A robot's drive wheel is pressed down by a coil spring that drops in through a hole in a steel deck. This part closes the hole, carries the spring's upper end, and lets a technician load the spring safely. Datum: the spring's axis and the deck's top.

- Deck: hole 26.5 across, M4 threads 20 to each side along the robot.
- Spring: 25 outside, 113 long when free, 73 in place, 2.2 N/mm. Its upper end sits on a separate 20 mm spigot with an M4 screw.
- Motion: the lower end moves 13 up and down. It hangs 13 low during assembly.
- Electronics begin 14 from the axis on the outer side.
- Dry, indoors.
- 800 a year.

The spring pushes hardest with the wheel fully up: 2.2 × (40 + 13) = 117 N. A flat plate over the hole carries that, so I laser-cut it from 4 mm steel and zinc plate it. Between its screws it sees 117 × 40 / 4 / 56 mm³ = 21 MPa. The 4 mm is there for the M4 thread in the middle, which holds the spigot.

The plate is 25 wide, so it keeps 1.5 mm from the electronics, and 54 long, to reach past both screws. Its corners are rounded to 6 mm. It does not quite close the 26.5 mm hole: a slit up to 0.75 mm wide and 9 mm long stays open on each side. No screw falls through that, and the place is dry, so I leave it.

The 4.5 mm holes take M4 × 40 hexagon screws, threaded up to the head (ISO 4017); a partly threaded screw would jam in the deck before the plate is down. With the wheel hanging, the free spring holds the plate 27 mm above the deck. The screws reach 36 mm below the plate, so they bite before the spring is loaded, and draw it down evenly. Taken out with the wheel hanging again, they let it go the same way. With the wheel on the floor the spring needs 40 mm, so they would come free 4 mm too soon, with 9 N still in it: lift the robot first.

The model, in FreeCAD:

```python
"""Spring cap."""

import FreeCAD as App
import Part
from FreeCAD import Vector

DECK_T = 4
CLEAR = {3: 3.4, 4: 4.5, 5: 5.5, 6: 6.6, 8: 9}  # clearance holes, ISO 273 medium
SIDES = (-1, 1)  # rear, front
SPRING_CAP = (25, 54)
SPRING_CAP_SCREW_Y = 20


def holes(points, d):
    """A list of like holes."""
    return [Part.makeCylinder(d / 2, DECK_T + 2, Vector(x, y, -1)) for x, y in points]


width, length = SPRING_CAP
cap = Part.makeBox(width, length, DECK_T, Vector(-width / 2, -length / 2, 0))
corners = [e for e in cap.Edges if e.BoundBox.ZLength > DECK_T / 2]
cap = cap.makeFillet(6, corners)
cap = cap.cut(holes([(0, 0)], 4))  # M4, for the spigot
cap = cap.cut(holes([(0, s * SPRING_CAP_SCREW_Y) for s in SIDES], CLEAR[4]))

result = cap
Part.show(result)
```
